Outer shell of a screw-in hydraulic cartridge. Distances z run outward from its locating shoulder.

1. Screws into an aluminium cavity: M20×1.5 from z -18 to -6.8, bore 20.5 mm, 60° shoulder, bore 22.6 mm out to z 18. Torque 47 Nm.
2. Pilot oil arrives in the 22.6 bore at z 2.5 to 5.5 and must reach a groove around the inner sleeve, z -5.4 to 1.2. Seal both sides.
3. The sleeve, 15.45 mm, enters from inside; its shoulder stops at z -19.2 and pushes outward with 3.9 kN. Its O-rings lie at z -10.8 and 3. A 0.9 mm wire at z -17.2, wound in from outside, holds it against 1 kN inward.
4. A 15 mm spring and a 12.7 mm hexagon nut, which must not turn, travel inside; the nut's faces range from z 30.8 to 40.55.
5. A 9.525 mm screw leaves through the end. Its 12 mm collar bears at z 42 with 2.2 kN; its seal lies at z 43 to 45. A locknut clamps outside.
6. Damp air, 210 bar; 4,000 a year.

Thread, shoulder and collar seat all carry kilonewtons in thin walls, so I turn it from 42CrMo4 and zinc plate it against damp.

The collar bears on a 4.7 mm end wall. Between its 12 mm edge and the 10.4 mm seal lead-in lie 28 mm², so 2.2 kN gives 78 N/mm², to which the locknut's clamping adds.

Pilot oil collects round a 19.5 mm neck. Two 1.2 mm holes, drilled at 45° through the neck's flank, take it inward to a relief in the bore. On their way in, both of the sleeve's O-rings cross the wire groove and one crosses that relief, so slopes of 40° included angle lead them out.

A broached hexagon, 12.9 mm across flats, keeps the nut from turning; the 15.2 mm groove behind it lets the broach run out. A 1 mm slot, tangent to the sleeve's groove, admits the wire. Outside, a 22.2 mm hexagon takes the spanner.

The part in CadQuery (millimetres):

```python
"""Housing."""

from math import cos, radians, tan
import cadquery as cq

POINT, JIG_POINT = 140, 118  # point angles of carbide and jig drills
MOUTH_D, MOUTH_Z, SHOULDER_ANGLE = 22.6, 18, 60
LAND_D = 20.5
THREAD_D = 20
MOUTH_GROOVE = (19.8, 12.8, 16.4)
LAND_GROOVE = (17.7, -5.2, -1.6)
SEAL_PLAY = 0.08
RAMP_ANGLE = 40  # included, wherever an O-ring leaves a recess on its way in
HEX_AF = 22.2
HEX_D = 25
HEX_Z = (21.8, 34)
SHANK, TUBE_D, TOP_Z = (21.8, MOUTH_Z - 0.4, HEX_Z[0]), 19, 46.7
SKIRT_D, SKIRT_Z, THREAD_Z = 18.1, -19.2, -15.5
THREAD_RELIEF = (18, -8, LAND_GROOVE[1] - 1)  # leaves a full collar behind the land's back-up ring
NECK, FEED_D, FEED_DEEP, FEED_RELIEF = (19.5, 3.3, 10.5), 1.2, 4.5, (16.1, -0.8, 1)  # collects the pilot oil; its feeds slant down into the relief
SLEEVE_D, CHAMBER_D, CHAMBER_Z, SCREW_BORE = 15.5, 13.2, 42, 9.6
SCREW_LEAD_IN = 10.4  # for the screw's seal
KEY_AF, KEY_Z = 12.9, (34.6, 40)  # keeps the adjusting nut from turning
CHIP_GROOVE = (15.2, KEY_Z[1], CHAMBER_Z)  # the broach runs out here
WIRE_Z = -17.2
WIRE_ROOM = 1
WIRE_GROOVE_OUT, WIRE_GROOVE_IN = [(SLEEVE_D + s * WIRE_ROOM, WIRE_Z - WIRE_ROOM / 2, WIRE_Z + WIRE_ROOM / 2) for s in (1, -1)]
SLOT_X = WIRE_GROOVE_IN[0] / 2  # the slot's floor is tangent to the sleeve's groove


def cone(d, angle=POINT):
    """Height of a cone of that diameter and included angle."""
    return d / 2 / tan(radians(angle / 2))


def shoulder(d):
    """The point of the locating shoulder at that diameter."""
    return d, cone(d - (MOUTH_D + LAND_D) / 2, SHOULDER_ANGLE)


def ramp(groove, way):
    """The slope from the housing's bore into the outer (1) or inner (-1) end of a groove."""
    d, z = groove[0], groove[2 if way > 0 else 1]
    return [(SLEEVE_D, z + way * cone(d - SLEEVE_D, RAMP_ANGLE)), (d, z)]


MOUTH_FIT, LAND_FIT = MOUTH_D - SEAL_PLAY, LAND_D - SEAL_PLAY
HOUSING_INNER_END = [(SKIRT_D - 0.4, SKIRT_Z), (SKIRT_D, SKIRT_Z + 0.2), (SKIRT_D, THREAD_Z), (THREAD_D, THREAD_Z + 1),
                     (THREAD_D, THREAD_RELIEF[1] + 0.5), (LAND_FIT, THREAD_RELIEF[2] - 0.5), shoulder(LAND_FIT), shoulder(MOUTH_FIT)]
NECK_FLANK = [(MOUTH_FIT, NECK[1] - cone(MOUTH_FIT - NECK[0], 90)), NECK[:2]]
HEX_FLANK = [(HEX_D, HEX_Z[0] + 1.4), (SHANK[0], HEX_Z[0])]
HOUSING_MIDDLE = [*NECK_FLANK, NECK[::2], (MOUTH_FIT, NECK[2]), (MOUTH_FIT, SHANK[1]), SHANK[:2], *HEX_FLANK[::-1]]
HOUSING_OUTER_END = [(HEX_D, HEX_Z[1] - 0.7), (HEX_AF + 0.4, HEX_Z[1]), (TUBE_D, HEX_Z[1]), (TUBE_D, TOP_Z - 1.2), (TUBE_D - 2.4, TOP_Z)]
HOUSING_BORE = [(SLEEVE_D + 0.6, SKIRT_Z), (SLEEVE_D, SKIRT_Z + 0.6), (SLEEVE_D, KEY_Z[0]), (CHAMBER_D, KEY_Z[0] + 0.3)]
RAMPS = [ramp(WIRE_GROOVE_OUT, 1), ramp(FEED_RELIEF, -1), ramp(FEED_RELIEF, 1)]


def turned(outline):
    """Solid between a turned outline and the axis."""
    points = [(0, outline[0][1]), *[(d / 2, z) for d, z in outline], (0, outline[-1][1])]
    return cq.Workplane("XZ").polyline(points).close().revolve(360, (0, 0, 0), (0, 1, 0))


def drill(d, deep, lead=0, point=POINT):
    """What a drill takes along -z, from lead above the origin."""
    return turned([(0.01, -deep - cone(d, point)), (d, -deep), (d, lead)])


housing = turned(HOUSING_INNER_END + HOUSING_MIDDLE + HOUSING_OUTER_END)
housing = housing.cut(
    cq.Workplane("XY", origin=(0, 0, HEX_Z[0]))
    .circle(HEX_D)
    .polygon(6, HEX_AF / cos(radians(30)))
    .extrude(HEX_Z[1] - HEX_Z[0])
)
for d, z0, z1 in THREAD_RELIEF, LAND_GROOVE, MOUTH_GROOVE:
    housing = housing.cut(cq.Workplane("XY", origin=(0, 0, z0)).circle(HEX_D / 2).circle(d / 2).extrude(z1 - z0))

for outline in HOUSING_BORE + [(CHAMBER_D, CHAMBER_Z)], *RAMPS:
    housing = housing.cut(turned(outline))
for d, z0, z1 in WIRE_GROOVE_OUT, FEED_RELIEF, CHIP_GROOVE:
    housing = housing.cut(cq.Workplane("XY", origin=(0, 0, z0)).circle(d / 2).extrude(z1 - z0))
housing = housing.cut(cq.Workplane("XY").circle(SCREW_BORE / 2).extrude(TOP_Z + 1))
housing = housing.cut(turned([(SCREW_LEAD_IN, CHAMBER_Z), (SCREW_BORE, CHAMBER_Z + cone(SCREW_LEAD_IN - SCREW_BORE, 60))]))
housing = housing.cut(
    cq.Workplane("XY", origin=(0, 0, KEY_Z[0]))
    .polygon(6, KEY_AF / cos(radians(30)))
    .extrude(KEY_Z[1] - KEY_Z[0])
)

feed = (
    drill(FEED_D, FEED_DEEP, FEED_D, JIG_POINT)
    .rotate((0, 0, 0), (1, 0, 0), -45)  # square to the neck's flank
    .translate((0, (MOUTH_FIT + NECK[0]) / 4, (NECK_FLANK[0][1] + NECK[1]) / 2))
)
housing = housing.cut(feed).cut(feed.rotate((0, 0, 0), (0, 0, 1), 180))

housing = housing.cut(
    cq.Workplane("XY", origin=(SLOT_X + SKIRT_D / 2, 0, WIRE_Z)).box(SKIRT_D, SKIRT_D, WIRE_ROOM)
)

result = housing
```
